Design a decorative cap that looks like a spoked wheel, for the palm and knuckles of a toy robot hand.

- It sits on four studs in a square, 8 mm apart, each 4.84 mm across and 1.8 mm high. The datum is the middle of that square, at the studs' feet.
- Field: 16 x 16 mm, with other pieces right up to its edges.
- Top face at 3.2 mm, flush with neighbouring tiles and without studs.
- The spokes are to be real, with open windows between them.
- A child's finger may press on the middle with 30 N as it goes on.
- It holds by friction alone and can be taken off again.

Sixty thousand a year, in more than one colour, for indoor use.

Four studs are best held from two sides: by the outer walls, and by a tube that stands in the gap between them. The windows have to fit between those two.

The tile is 15.8 mm square with 1.5 mm walls, so the walls' inner faces lie 6.4 mm from the middle. The tube is 6.5 mm across with a 4.5 mm bore. Each stud is pinched between wall and tube by a few hundredths of a millimetre. The windows are quarters of a ring from 3.4 to 6.1 mm radius, so they miss both tube and walls.

What remains of the 1.2 mm roof inside its rim is a disc over the tube, on four spokes 1.8 mm wide and 2.7 mm long. With 30 N on the disc each spoke takes 7.5 N. Held at both ends it sees 7.5 x 2.7/2 = 10 N·mm, or about 23 MPa. ABS bears that.

Everything can be drawn straight up or down, so a two-plate mould suffices. But it must hold 0.01 mm where the studs are gripped, as moulds for toy bricks do: the pinch is only 0.04 mm across a stud, and an ordinary mould, which holds 0.1 mm, would make some tiles that fall off and others that jam. The ABS is coloured through.

The model, in CadQuery:

```python
"""Wheel tile. A 2 x 2 tile with four quarter windows.
The origin is at the foot of one corner stud; the middle of the four studs lies at x = 4, y = 4."""

import math
import cadquery as cq

U = 8                                       # pitch of holes and studs
PLAY = 0.1                                  # each face stands back from the grid by this
DRAFT = 0.6
SOCKET = 4.8
PLATE_T, WALL, ROOF, TUBE_BORE = 3.2, 1.5, 1.2, 4.5

plan = 2 * U - 2 * PLAY
room = plan - 2 * WALL
hollow = PLATE_T - ROOF

floor = cq.Workplane("XY", origin=(U / 2, U / 2, 0))
tube = floor.circle(U / math.sqrt(2) - SOCKET / 2).circle(TUBE_BORE / 2).extrude(hollow)

plate = (
    floor.rect(plan, plan).extrude(PLATE_T, taper=DRAFT)
    .cut(floor.rect(room, room).extrude(hollow))
    .union(tube)
)

top = cq.Workplane("XY", origin=(U / 2, U / 2, PLATE_T))
windows = (
    top.circle(6.1).circle(3.4).extrude(-ROOF)
    .cut(top.rect(2 * U, 1.8).extrude(-ROOF))
    .cut(top.rect(1.8, 2 * U).extrude(-ROOF))
)

tile = plate.cut(windows)

result = tile
```
